On a 4 mm steel axle sits a spring clip, 7 mm across, that turns with it. The end of a fixed plastic bearing boss, about 7.1 mm across with a 4.15 mm bore, stands 3.2 mm from the clip's face. The clip's edges must never rub on the boss. Fill the gap with a part that takes the axle's end thrust and leaves 0.2 mm of play.

The axle turns at 46.7 rpm in both directions. The thrust is small and comes only from a thread that pulls slightly askew, with 10 N at the very most. There is some grease, and no dirt to speak of. The part is slipped over the axle's end before the clip is fitted. We need one per gearbox, 20,000 a year.

A plain ring does this job. It is 3 mm long, which leaves the 0.2 mm of play in the 3.2 mm gap.

Acetal slides well on both the steel clip and the plastic boss, and it is injection moulded. Both end faces take thrust, so they must stay free of gate marks; the gate goes on the outside.

The bore is 4.2 mm and slips over the axle without gripping it. A 0.3 mm lead-in at one end helps it on. The outside is 6.8 mm, just inside both neighbours, so it overhangs neither. Even the face with the lead-in keeps π/4 × (6.8² − 4.8²) = 18 mm², so 10 N stays under 1 MPa even with the clip's opening taken off.

The model, in build123d:

```python
"""Spacer."""

import math
from build123d import *

PLAY = 0.2  # of moulded fits, on the diameter
LEAD_IN = 0.3
AXLE_D = 4
SPACER_D = 6.8
SPACER_L = 3
BASE = (Align.CENTER, Align.CENTER, Align.MIN)


def bore(start, way, d, depth, mouth=LEAD_IN, draft=0):
    """A hole with a lead-in chamfer, to be subtracted; with draft, d is its size at the far end."""
    wide = d / 2 + (depth - mouth) * math.tan(math.radians(draft))
    with BuildPart(mode=Mode.PRIVATE) as hole:
        with BuildSketch(Plane.XZ):
            Polygon((0, 0), (wide + mouth, 0), (wide, mouth), (d / 2, depth), (0, depth), align=None)
        revolve(axis=Axis.Z)
    return Plane(start, z_dir=way) * hole.part


with BuildPart() as spacer:
    Cylinder(SPACER_D / 2, SPACER_L, align=BASE)
    add(bore((0, 0, 0), (0, 0, 1), AXLE_D + PLAY, SPACER_L), mode=Mode.SUBTRACT)

result = spacer.part
```
